- Displaces the air in one channel of an eight-channel pipette: 300 µL in 15 mm, within 3 µL, then 3 mm more to blow out.
- 160,000 a year, eight per pipette.
- Datum: underside of the piston's head, raised.
- The driving bar has a T-slot 8.0 mm wide, from −0.2 to 1.6 mm, with a 6.9 mm gap between its lips. The piston floats sideways in it.
- A spring, 5.4 mm inside and 6.1 mm outside, pushes the head up with at least 0.78 N. Seal breakaway takes about 0.58 N of that, so the piston must be light.
- The seal is a greased 5 × 1 mm O-ring in a 6.78 mm bore, resting at −37.4 mm; it wants 10 to 20% squeeze. It must never leave the full diameter, and goes on over the piston's end.
- The cylinder's floor is at −59 mm, where its bore is 5.2 mm.
- Vapour from watery samples, 4 to 40 °C.

Volume over stroke sets the diameter: 300 / 15 = 20 mm², which is 5.05 mm. That gives 20.03 × 15 = 300.4 µL. An error of 0.01 mm would already cost 1.2 µL, so the shank is ground centreless. The same diameter leaves the O-ring's 1 mm cord a gap of (6.78 − 5.05) / 2 = 0.865 mm, which squeezes it by 0.135 mm, or 13.5%.

The piston is 41 mm long overall. Raised, its end is 2 mm below the seal's seat, and the last millimetre is tapered, so the seal stays on the full diameter. After 18 mm the end is still 1.6 mm above the cylinder's floor.

The taper leads the piston through the O-ring without cutting it.

A head 7.8 mm across and 1.6 mm thick hangs in the T-slot with 0.1 mm a side to float, and gives the spring its seat. Such a low head is quickly cold headed from wire at 160,000 a year.

Stainless 316, passivated, resists the vapour. The piston weighs about 7 g, or 0.07 N, which the spring still lifts.

CAD program (build123d, mm):

```python
"""Piston."""

from build123d import *

PISTON_D, PISTON_L, HEAD_D, HEAD_H = 5.05, 41, 7.8, 1.6


def turned(*points, mode=Mode.ADD, arc=360, toward=None):
    """Revolves (radius, z) corners about Z: all round, or a sector centred on an angle."""
    with BuildSketch(Plane.XZ.rotated((0, 0, 0 if toward is None else toward - arc / 2))) as section:
        Polygon(*points, align=None)
    return revolve(section.sketch, Axis.Z, arc, mode=mode)


def piston_profile(stock=0):
    r, end = PISTON_D / 2 + stock, HEAD_H - PISTON_L
    return [(0, end), (r - 0.35, end), (r, end + 1), (r, -0.1), (r + 0.1, 0), (HEAD_D / 2 - 0.2, 0), (HEAD_D / 2, 0.2),
            (HEAD_D / 2, HEAD_H - 0.3), (HEAD_D / 2 - 0.3, HEAD_H), (0, HEAD_H)]


with BuildPart() as piston:
    turned(*piston_profile())

result = piston.part
```
